Flanges and rings are gripped from inside by pads on the back of a welding chuck's jaws. Design that pad.

- Seat: flat on a steel jaw. It runs 35 mm from the seat's middle toward the jaw's centre and 30 mm toward the tip, 23 mm up and 29 mm down.
- In the seat: M6 threads, 10.5 mm deep, 15 mm either side of the middle along its length, and a 10 mm steel pin in the middle, 6 mm proud with a 1 mm chamfer.
- Load: in the smallest bore the work touches only the edge nearest the tip, with 10 kN square to the seat and 9 kN along it, toward the jaw's centre.
- It must not scar steel work, must carry welding current, and is replaced on site with hand tools.
- Quantity: 160 a year.

The force along the seat decides this pad. Two M6 screws should not carry 9 kN sideways, so the jaw's pin does. A 10.05 mm hole, 6.5 mm deep, in the back of the pad fits over it. About 4.5 mm of pin bears fully, so the brass sees 9000 / (10 × 4.5) = 200 MPa if friction helps nothing. That is high for brass and has to be tested.

The pin also sets the thickness. At 12 mm, 5.5 mm of metal remains in front of the hole. The length is 60 mm, which reaches the end of the flat seat toward the tip, where small bores touch. The height is 45 mm.

Brass C360 marks before steel does, conducts, and mills easily from flat. Two countersunk M6 screws hold the pad down, with their heads 0.5 mm below the face. The front edges are chamfered 1 mm.

The model, in CadQuery:

```python
"""Outer pad."""

import cadquery as cq

METRIC = {6: (1.0, 5.0, 6.6), 8: (1.25, 6.8, 9.0), 10: (1.5, 8.5, 11.0), 12: (1.75, 10.2, 13.5), 16: (2.0, 14.0, 17.5), 20: (2.5, 17.5, 22.0)}
SUNK = {6: (13.44, 3.72, 4), 8: (17.92, 4.96, 5)}
MOUTH = 0.5  # chamfer at the mouth of a hole
RUNNING = 0.05
PAD_H = 45
PAD_R = 2
PAD_EDGE = 1
OUTER_PAD_L = 60
OUTER_PAD_T = 12
OUTER_SCREW = 6
OUTER_PITCH = 30
PAD_SUNK = 0.5
PAD_DOWEL, PAD_DOWEL_L, PAD_DOWEL_IN = 10, 20, 14  # a small bore pushes an outer pad along its seat with up to 9 kN
PAD_DOWEL_HOLE, PAD_DOWEL_DEPTH = PAD_DOWEL + RUNNING, PAD_DOWEL_L - PAD_DOWEL_IN + 0.5


def pad(length, thickness, screw, places):
    return (
        cq.Workplane("XY")
        .rect(length, PAD_H)
        .extrude(thickness)
        .edges("|Z")
        .fillet(PAD_R)
        .faces(">Z")
        .edges()
        .chamfer(PAD_EDGE)
        .faces(">Z")
        .workplane(origin=(0, 0, thickness))
        .pushPoints([(x, 0) for x in places])
        .cskHole(METRIC[screw][2], SUNK[screw][0] + 2 * PAD_SUNK, 90)
    )


result = (
    pad(OUTER_PAD_L, OUTER_PAD_T, OUTER_SCREW, [-OUTER_PITCH / 2, OUTER_PITCH / 2])
    .faces("<Z")
    .workplane(origin=(0, 0, 0))
    .cskHole(PAD_DOWEL_HOLE, PAD_DOWEL_HOLE + 2 * MOUTH, 90, depth=PAD_DOWEL_DEPTH)
)
```
